- Job: keep two screws from crushing the 1.5 mm card side wall of a toy robot, where they hold a wheel servo. The plate lies on the outside of the wall.
- Datum: midway between the screws, which stand 27.8 mm apart on a vertical line.
- Screws: 2.5 x 6 mm, heads 4.4 mm across and 1.6 mm high. Behind the card they must pass right through servo ears 2.5 mm thick.
- The servo's case, 22.8 mm high and 12.2 mm wide, comes out through the wall, centred on the datum.
- The card's window is 23.3 x 12.7 mm, with 2.7 mm wide notches out to the screws.
- The wall's rounded front fold begins 8 mm ahead of the screw line. Behind the line the wall is free.
- The turning wheel's inner face is 11 mm outside the wall.
- Load: 0.13 N m when the wheel is held, or 4.7 N sideways on each screw.
- Indoors; 4,000 a year.

A screw head alone would bear on less than 10 mm² of card. The plate gives each screw about 70 mm², from an end piece 14 mm wide that reaches 4 mm beyond the screw's centre.

It is PET, 1.5 mm thick. With 1.5 mm of card, that leaves 3 mm of the 6 mm screw, enough to pass through the 2.5 mm ear. With the screw heads it stands 3.1 mm off the wall, well clear of the wheel.

The outline is a yoke, 35.8 mm high. A strip 3.65 mm wide joins the two ends behind the servo. The same strip in front would reach 10 mm from the screw line and hang over the rounded fold, which begins at 8 mm, so the front stays open.

The cut-out repeats the card's window and notches. The piece is flat with 3.5 mm corner radii, so one stroke of a steel-rule die makes it.

The part in build123d (millimetres):

```python
"""Servo plate. Its back, at +x, passes behind the servo's gear head."""

from build123d import *

SERVO_L, SERVO_W = 22.8, 12.2
SERVO_WINDOW = (SERVO_W + 0.5, SERVO_L + 0.5)
EAR_PITCH = 27.8
EAR_NOTCH = 2.7
PLATE_RIM, PLATE_BACK, PLATE_T, PLATE_R = 4, 10, 1.5, 3.5  # behind the wheel a clear yoke spreads the screws' load on the wall


def servo_window():
    """Takes a servo's gear head. The screws lie in notches, as holes would leave webs of 1 mm."""
    with BuildSketch(mode=Mode.PRIVATE) as window:
        Rectangle(*SERVO_WINDOW)
        SlotCenterToCenter(EAR_PITCH, EAR_NOTCH, rotation=90)
    return window.sketch


with BuildPart() as plate:
    with BuildSketch():
        with Locations(((PLATE_BACK - PLATE_RIM) / 2, 0)):
            RectangleRounded(PLATE_BACK + PLATE_RIM, EAR_PITCH + 2 * PLATE_RIM, PLATE_R)
        add(servo_window(), mode=Mode.SUBTRACT)
    extrude(amount=PLATE_T)

result = plate.part
```
